Oil in an air lubricator must be lifted 150 mm by a pressure difference of at least 1.3 kPa, at small and large flows alike, so something has to obstruct a 10 mm air passage and give way as flow grows. It stands on a flat carrier plate, whose top is the datum: the passage's axis is 17.3 mm above, in a chamber centred at x −6.75, 12.5 mm long and 17 mm wide at its open foot, whose walls lean in by 1.5° up to a roof 24.6 mm above the datum. Air flows toward +x, and oil drips in from above at x 7.3. The plate, 36.5 x 31 mm round x −3.5, must also be sealed to a ceiling 1.3 mm above it, round the chamber, an air valve at (−17.2, 0) and an oil valve at (10.2, 7.5) together with the 5.8 mm hole in the ceiling at (7.3, 9.1) in which its oil rises; the plate has a 10 mm filling hole at (−12.4, −17.5), screw collars 5.2 mm across at (−3.5, −12.2), (−13.5, 12) and (14.8, 12), and a rib 2 x 9 mm, 10.8 mm high, from x −11.2 to −9.2. Oil mist, 5 to 50 °C, 100,000 a year.

Both jobs need rubber in the same place, so I mould flap and gasket in one from polyurethane, which stands oil and repeated bending.

The flap is 12 mm wide and 1.5 mm thick and rises 23 mm, covering the passage with a little over on every side. It leans on the carrier's rib and bends over its top, so about 12 mm are free to swing and its root stays still. It returns by its own spring. A notch 2 mm wide in the top edge lets a small flow through and aims it toward the drip.

The gasket sheet is 1.2 mm thick, with lands of 1.6 mm round chamber and valves. In the 1.3 mm gap only the lands are squeezed, by 19%, so little screw force is needed. The screw holes are 5.3 mm, to clear the collars.

The model, in build123d:

```python
"""Flow flap."""

from build123d import *

FILL_AT = (-12.4, -17.5)
FILL_THREAD = 10
THROAT_D = 10
FLAP_X = -11.2
FLAP_ROOM_X = -6.75
FLAP_ROOM = (12.5, 17)
HOLDER_SCREWS = [(-3.5, -12.2), (-13.5, 12), (14.8, 12)]
AIR_AT, OIL_AT = (-17.2, 0), (10.2, 7.5)  # ball valves
CUT = Mode.SUBTRACT


def holder_outline(hole):
    with BuildSketch(mode=Mode.PRIVATE) as outline:
        with Locations((-3.5, 0)):
            RectangleRounded(36.5, 31, 8)
        with Locations(HOLDER_SCREWS[-1]):
            Circle(4.5)
        with Locations(FILL_AT):
            Circle(FILL_THREAD / 2, mode=CUT)
        with Locations(HOLDER_SCREWS):
            Circle(hole / 2, mode=CUT)
    return outline.sketch


with BuildPart() as flap:
    extrude(holder_outline(5.3), amount=1.2)
    with BuildSketch():  # sealing lands
        with Locations((FLAP_ROOM_X, 0)):
            RectangleRounded(FLAP_ROOM[0] + 2, FLAP_ROOM[1] + 2, 2.5)
        with Locations(AIR_AT):
            Circle(3.4)
        with Locations((8.6, 8.4)):
            Circle(5.5)
        add(holder_outline(5.3), mode=Mode.INTERSECT)
    extrude(amount=1.6)
    with BuildSketch(Plane.YZ.offset(FLAP_X)):  # it presses on the chamber's wall
        Rectangle(THROAT_D + 2, 23, align=(Align.CENTER, Align.MIN))
        with Locations((0, 23)):
            Rectangle(2, 6, mode=CUT)  # aims a small flow at the drip hole
    extrude(amount=-1.5)
    with BuildSketch():
        with Locations((FLAP_X + 1.1, 0)):
            Rectangle(2.2, 9.4)
        with Locations(AIR_AT, OIL_AT):
            Circle(2.3)
    extrude(amount=1.6, mode=CUT)

result = flap.part
```
